A plug-in gas sensor block needs a window that glows from lamps inside and lets air reach the sensor under its top. The housing around it has a 16.4 mm square opening with 3 mm corners in its roof, which lies between z = 16.1 and 18.5 mm above the block's underside. Each end wall, 21 mm from the middle, has an opening 23.8 mm wide that runs from the bottom up to z = 16.

The floor plate's top is at z = 2.4. Two screw bosses, up to 4.5 mm thick, hang from the roof at (7, 13.5) and (-7, -13.5). Small fingers must not reach the sensor, which is heated. One block a robot makes 10,000 a year.

Three openings could take three panes, but one bridge fills them all and goes in from below in a single move. The floor plate then traps it, with no glue or clips.

Milky polycarbonate spreads the lamps' light, stands up to knocks and tolerates the warmth of the sensor. The walls are 2 mm and the mould's core stands between the two end panes, so it opens straight.

A 16.2 mm square rises into the roof opening and ends 0.1 mm below the housing's face. It is hollow underneath, which keeps the wall nearly even: 1.6 mm at its sides and 2 mm on top. Two 4.9 mm holes let the screw bosses pass.

Air enters through four slots, 7 x 1 mm, at a pitch of 2.2 mm. Together they open about 27 mm², and 1 mm is too narrow for a finger.

CAD program (FreeCAD, mm):

```python
"""Gas lens."""

import math
import FreeCAD as App
import Part
from FreeCAD import Vector

DRAFT = 1.0
BLOCK_L = 29.7
BLOCK_W = 42
BLOCK_H = 18.5
TOP_WINDOW, END_WINDOW, END_WINDOW_TOP = 16.4, 23.8, 16
LENS_WALL, LENS_GAP = 2, 0.1
LENS_FACE = BLOCK_H - LENS_GAP
BLOCK_FLOOR = 2.4
BLOCK_SCREWS = [(7, 13.5), (-7, -13.5)]


def end_window(inset=0.0, low=0.0):
    """A bar along Y with the outline of a block's end windows."""
    half, top = END_WINDOW / 2 - inset, END_WINDOW_TOP - inset
    points = [(-half + low / 60, low), (half - low / 60, low), (half - top / 60, top), (top / 60 - half, top)]
    outline = Part.makePolygon([Vector(x, -BLOCK_W, z) for x, z in points + points[:1]])
    bar = Part.Face(outline).extrude(Vector(0, 2 * BLOCK_W, 0))
    top_edges = [e for e in bar.Edges if e.CenterOfMass.z > top - 0.01 and abs(e.CenterOfMass.x) > 1]
    return bar.makeFillet(2.5 - inset, top_edges)


def lens_span(inset=0.0):
    """All that lies between a lens' two end panes; with an inset, the room inside them."""
    top, reach = END_WINDOW_TOP - LENS_GAP - inset, BLOCK_W / 2 - 0.35 - inset
    points = [(-reach, 0), (reach, 0), (reach - 0.2, top), (0.2 - reach, top)]
    outline = Part.makePolygon([Vector(-BLOCK_L / 2, y, z) for y, z in points + points[:1]])
    return Part.Face(outline).extrude(Vector(BLOCK_L, 0, 0))


def rounded_square(size, radius, z):
    """The outline of a square with round corners, centred on the Z axis."""
    half = size / 2
    c = half - radius
    corners = [(c, c), (-c, c), (-c, -c), (c, -c)]
    sides = [((c, half), (-c, half)), ((-half, c), (-half, -c)), ((-c, -half), (c, -half)), ((half, -c), (half, c))]
    edges = []
    for i, ((x, y), (start, end)) in enumerate(zip(corners, sides)):
        edges.append(Part.makeCircle(radius, Vector(x, y, z), Vector(0, 0, 1), 90 * i, 90 * (i + 1)))
        edges.append(Part.makeLine(Vector(*start, z), Vector(*end, z)))
    return Part.Wire(edges)


def drafted_square(size, radius, z, height):
    """A square block with round corners that narrows upwards by the draft."""
    d = height * math.tan(math.radians(DRAFT))
    return Part.makeLoft(
        [rounded_square(size, radius, z), rounded_square(size - 2 * d, radius - d, z + height)], True, True
    )


def slot(length, width, y, z, height):
    """A slot along X, from z upwards."""
    r = width / 2
    c = length / 2 - r
    outline = Part.Wire([
        Part.makeCircle(r, Vector(c, y, z), Vector(0, 0, 1), -90, 90),
        Part.makeLine(Vector(c, y + r, z), Vector(-c, y + r, z)),
        Part.makeCircle(r, Vector(-c, y, z), Vector(0, 0, 1), 90, 270),
        Part.makeLine(Vector(-c, y - r, z), Vector(c, y - r, z)),
    ])
    return Part.Face(outline).extrude(Vector(0, 0, height))


def lens_blank():
    """One milky bridge that fills the top window and both end windows."""
    top = END_WINDOW_TOP - LENS_GAP
    lens = end_window(LENS_GAP, BLOCK_FLOOR).common(lens_span()).cut(lens_span(LENS_WALL))
    lens = lens.fuse(drafted_square(TOP_WINDOW - 2 * LENS_GAP, 3 - LENS_GAP, top, LENS_FACE - top)).removeSplitter()
    lens = lens.cut(drafted_square(TOP_WINDOW - 3.4, 1.5, top - LENS_WALL, LENS_FACE - top))
    for x, y in BLOCK_SCREWS:  # the housing's bosses pass
        lens = lens.cut(Part.makeCylinder(2.45, LENS_WALL, Vector(x, y, top - LENS_WALL)))
    return lens


def make_gas_lens():
    lens = lens_blank()
    depth = LENS_WALL + 0.1
    for i in range(4):  # the air gets to the sensor through this grille
        lens = lens.cut(slot(7, 1, (i - 1.5) * 2.2, BLOCK_H - depth, depth))
    return lens.removeSplitter()


result = make_gas_lens()
Part.show(result)
```
